- Closes the gear case on the side of a robot's wrist.
- Datum: the case's machined face, with x from the first gear's axis to the second, 140 mm away.
- The face is a rounded oblong: 74 mm radius about both axes outside; inside, 63.5 mm radius about the first axis, where a bearing goes in, and 60 mm about the second.
- Ten M5 threads stand 69 mm from the axes and the line between them, 69 to 70 mm apart.
- Turning parts inside come to 1.5 mm below the face.
- Load: splashing grease and an occasional knock. Mass counts here, at the end of a long arm.
- It comes off for service with a hex key. Sealed with liquid gasket.
- 100 a year.

With turning parts only 1.5 mm below the face, the lid can have no rib or lip inside and must not dent easily. A flat plate is the shape, and its thickness is the choice. Six millimetres of 6061 aluminium spans the 127 mm opening stiffly and keeps liquid gasket pressed between screws 70 mm apart. Steel of that thickness would weigh almost three times as much, at the end of the arm where every kilogram counts.

The outline follows the case at 74 mm radius. The ten holes are 5.5 mm, which leaves 2.2 mm to the edge, and the 8.5 mm screw heads still lie within the outline.

There are no fitted sizes, so the lid is cut from plate, holes and all, and painted. It needs no milled face.

The model, in build123d:

```python
"""Gear lid. The origin lies on the first gear's axis; the case's face is at z = -136, and the lid's outside at z = -142."""

import math
from build123d import *

def ring(d, count, first=0.0, spread=(0,)):
    """Places on a pitch circle; with spread, a group of holes at each place."""
    angles = [math.radians(first + 360 * k / count + off) for k in range(count) for off in spread]
    return [(d / 2 * math.cos(a), d / 2 * math.sin(a)) for a in angles]


def both_ways(*points):
    """The points and their mirror images across the x axis."""
    return [(x, side * y) for x, y in points for side in (1, -1)]


CENTRE = [(0, 0)]
CLEARANCE = {3: 3.4, 4: 4.5, 5: 5.5, 6: 6.6, 8: 9, 10: 11, 12: 13.5, 16: 17.5}
CROSS_X = 140
GEAR_CASE_R = 74
GEAR_CASE_FACE = -136
LID_T, LID_BOLT_R = 6, 69
LID_BOLTS = both_ways((0, LID_BOLT_R), (CROSS_X / 2, LID_BOLT_R), (CROSS_X, LID_BOLT_R)) + ring(2 * LID_BOLT_R, 1, 180, (-30, 30)) + [(CROSS_X + x, y) for x, y in ring(2 * LID_BOLT_R, 1, 0, (-30, 30))]
SIDE = Plane.XZ.location


def belt(circles):
    """The smooth outline that runs anticlockwise round circles (x, y, radius); it is hollow where a radius is negative."""
    runs = []
    for (x0, y0, r0), (x1, y1, r1) in zip(circles, circles[1:] + circles[:1]):
        heading = math.atan2(y1 - y0, x1 - x0) - math.asin((r1 - r0) / math.hypot(x1 - x0, y1 - y0))
        s, c = math.sin(heading), math.cos(heading)
        runs.append(((x0 + r0 * s, y0 - r0 * c), (x1 + r1 * s, y1 - r1 * c), (c, s)))
    with BuildSketch() as outline:
        with BuildLine():
            for (start, end, heading), following in zip(runs, runs[1:] + runs[:1]):
                Line(start, end)
                TangentArc(end, following[0], tangent=heading)
        make_face()
    return outline.sketch


def cornered(points, radius=0):
    """A polygon through points (x, y) or (x, y, corner radius); a negative radius is a chamfer."""
    turning = sum(a[0] * b[1] - a[1] * b[0] for a, b in zip(points, points[1:] + points[:1]))
    with BuildSketch() as outline:
        Polygon(*[p[:2] for p in points[::1 if turning > 0 else -1]], align=None)
        for x, y, *own in points:
            if r := own[0] if own else radius:
                (fillet if r > 0 else chamfer)(outline.vertices().sort_by_distance((x, y, 0))[0], abs(r))
    return outline.sketch


def turned(profile):
    """A body of revolution about z from points (radius, z) or (radius, z, corner radius)."""
    with BuildPart() as body:
        revolve(cornered(profile).moved(SIDE), Axis.Z)
    return body.part


def put(body, at=CENTRE, on=Pos(), mode=Mode.ADD):
    with Locations(*[on * Pos(x, y) for x, y in at]):
        add(body, mode=mode)


def prism(outline, z0, z1, on=Pos(), mode=Mode.ADD):
    extrude(outline.moved(on * Pos(0, 0, min(z0, z1))), abs(z1 - z0), mode=mode)


def bore(d, mouth, floor, at=CENTRE, on=Pos(), lead=0):
    """A round hole or spot face, with a lead-in chamfer at its mouth."""
    entry = [(d / 2 + lead, mouth), (d / 2, mouth + math.copysign(lead, floor - mouth))] if lead else [(d / 2, mouth)]
    put(turned([(0, mouth), *entry, (d / 2, floor), (0, floor)]), at, on, Mode.SUBTRACT)


with BuildPart() as lid:
    prism(belt([(0, 0, GEAR_CASE_R), (CROSS_X, 0, GEAR_CASE_R)]), GEAR_CASE_FACE, GEAR_CASE_FACE - LID_T)
    bore(CLEARANCE[5], GEAR_CASE_FACE, GEAR_CASE_FACE - LID_T, LID_BOLTS)

result = lid.part
```
